A hollow shaft carries the tilt drive through a robot's forearm while a second shaft, 8 mm thick, turns inside it. From its front end it runs in 15 mm bearings centred at 23.5 and 645.5 mm; a belt pulley with 15 mm bore and a 2 × 2 × 8 mm key, which sinks 1.2 mm into the shaft, sits from 661 to 671 mm; and the front end takes a pinion's shank, 12.04 mm thick and 11.5 mm long, with a 6 mm long bush of 12.03 mm diameter behind it. It turns at up to 600 rpm with 2.24 Nm at most, the lathes take only 500 mm, and 1,200 are needed a year.

At 671 mm the shaft is too long to turn, and it needs only one outside diameter. I saw it from precision tube in 42CrMo4 and grind it centreless to 15 mm, so both bearings and the pulley slide on from the ends.

The bore is 11 mm. It leaves 1.5 mm all round the inner shaft and still 0.8 mm of wall under the key seat.

Torque is no problem for strength: 2,240 Nmm × 7.5 / 3,533 mm⁴ = 4.8 MPa. It winds the shaft by about 0.3° between pulley and pinion, which the gears that follow divide down. With 622 mm between bearings, its first bending speed is near 5,800 rpm, far above 600, so it needs no middle bearing.

At the front a 12 mm socket is reamed 18 mm deep. It holds bush and pinion shank with 0.5 mm to spare. The pinion is 0.04 mm tight and shuts the bush in.

CAD program (build123d, mm):

```python
"""Tilt shaft, along z: its front end lies at z = -604, its pulley end at z = 67."""

import math
from collections import namedtuple
from build123d import *

X = Vector(1, 0, 0)
Z = Vector(0, 0, 1)
Round = namedtuple("Round", "start outside inside edge", defaults=((), 0.5))
Holes = namedtuple("Holes", "mouths way steps")
Key = namedtuple("Key", "width height length sunk")


def reamed(size, depth):
    return [("ream", size, depth), ("drill", size - (0.2 if size <= 13 else 0.5), depth + 1)]


FOREARM = 720
KEYS = {2: Key(2, 2, 8, 1.2), 3: Key(3, 3, 8, 1.8), 4: Key(4, 4, 8, 2.5), 5: Key(5, 5, 10, 3), 6: Key(6, 6, 16, 3.5), 8: Key(8, 7, 18, 4)}  # DIN 6885 A
KEY_PRESS = 0.02
BELT_PLANE = {4: 45, 5: 57, 6: 69}
TILT_SHAFT = Round(116 - FOREARM, [(15, BELT_PLANE[5] + 10)], [(11, BELT_PLANE[5] + 10)], 0)
TILT_SOCKET_DEPTH = 18
TILT_SHAFT_SOCKET = Holes([(0, 0, TILT_SHAFT.start)], Z, reamed(12, TILT_SOCKET_DEPTH))
TILT_SHAFT_KEYS = [(2, 15, BELT_PLANE[5] + 5)]


def contours(shape, crest=None):
    """The outside and the inside of a turned shape as (radius, z), with lead-in chamfers; crest is the chamfer on the largest diameter, if it differs."""
    def chain(steps):
        points, z = [], shape.start
        for *diameters, end in steps:
            points += [(diameters[0] / 2, z), (diameters[-1] / 2, end)]
            z = end
        return [Vector(p) for k, p in enumerate(points) if p not in points[:k]]

    def chamfered(points, before, after, hand):
        out = []
        for a, b, c in zip([before] + points, points, points[1:] + [after]):
            come, go = b - a, c - b
            size = min(shape.edge if crest is None or b.X < max(p.X for p in outside) else crest, 0.45 * come.length, 0.45 * go.length)
            if b.X and size > 0.15 and hand * come.normalized().cross(go.normalized()).Z > 0.9:
                out += [b - come.normalized() * size, b + go.normalized() * size]
            else:
                out.append(b)
        return [(round(p.X, 4), round(p.Y, 4)) for p in out]

    outside, inside = chain(shape.outside), chain(shape.inside or [(0, shape.outside[-1][-1])])
    return chamfered(outside, inside[0], inside[-1], 1), chamfered(inside, outside[0], outside[-1], -1)


def section(shape, crest=None):
    """Half the section of a turned shape, to revolve about z."""
    outside, inside = contours(shape, crest)
    with BuildSketch(Plane.XZ) as sketch:
        Polygon(*outside, *reversed(inside), align=None)
    return sketch.sketch


def turned(shape, plane=Plane.XY, mode=Mode.ADD):
    revolve(plane.location * section(shape), Axis(plane.origin, plane.z_dir), mode=mode)


def lead_ins(holes):
    """The chamfered mouths of bored and reamed steps, as (diameter, depth of the mouth, size)."""
    found, above = [], (None, math.inf, 0)
    for step in holes.steps:
        if step[0] in ("bore", "ream") and above[1] - step[1] > 5.5 and step[1] >= 8:
            found.append((step[1], above[2], 0.5))
        above = step
    return found


def drill(*groups, chamfers=True):
    """Cuts groups of holes; a drilled one ends in the drill's point."""
    tools = []
    for holes in groups:
        points, top = [(0, -1)], -1
        mouths = {diameter: (depth, size) for diameter, depth, size in lead_ins(holes) if chamfers}
        for kind, diameter, depth in holes.steps:
            radius = diameter / 2
            if diameter in mouths:
                level, size = mouths[diameter]
                points += [(radius + size, top), (radius + size, level), (radius, level + size), (radius, depth)]
            elif kind == "countersink":
                points += [(radius, top), (radius, 0), (radius - depth, depth)]
            else:
                points += [(radius, top), (radius, depth)]
            top = depth + 0.3 * (diameter - holes.steps[-1][1]) * (kind == "drill")
        points.append((0, top + 0.3 * diameter * (kind == "drill")))
        points = [(round(r, 4), 0, round(z, 4)) for r, z in points]
        tool = Solid.revolve(Face(Wire.make_polygon(list(dict.fromkeys(points)))), 360, Axis.Z)
        tools += [Plane(mouth, z_dir=holes.way).location * tool for mouth in holes.mouths]
    add(tools, mode=Mode.SUBTRACT)


def key_seat(size, diameter, middle):
    """The pocket for a parallel key, on the +x side of a shaft."""
    key = KEYS[size]
    with BuildSketch(Plane((diameter / 2 - key.sunk, 0, middle), x_dir=Z, z_dir=X)) as sketch:
        SlotOverall(key.length, key.width - KEY_PRESS)
    extrude(sketch.sketch, key.sunk + 1, mode=Mode.SUBTRACT)


with BuildPart() as part:
    turned(TILT_SHAFT)
    drill(TILT_SHAFT_SOCKET, chamfers=False)
    key_seat(*TILT_SHAFT_KEYS[0])

result = part.part
```
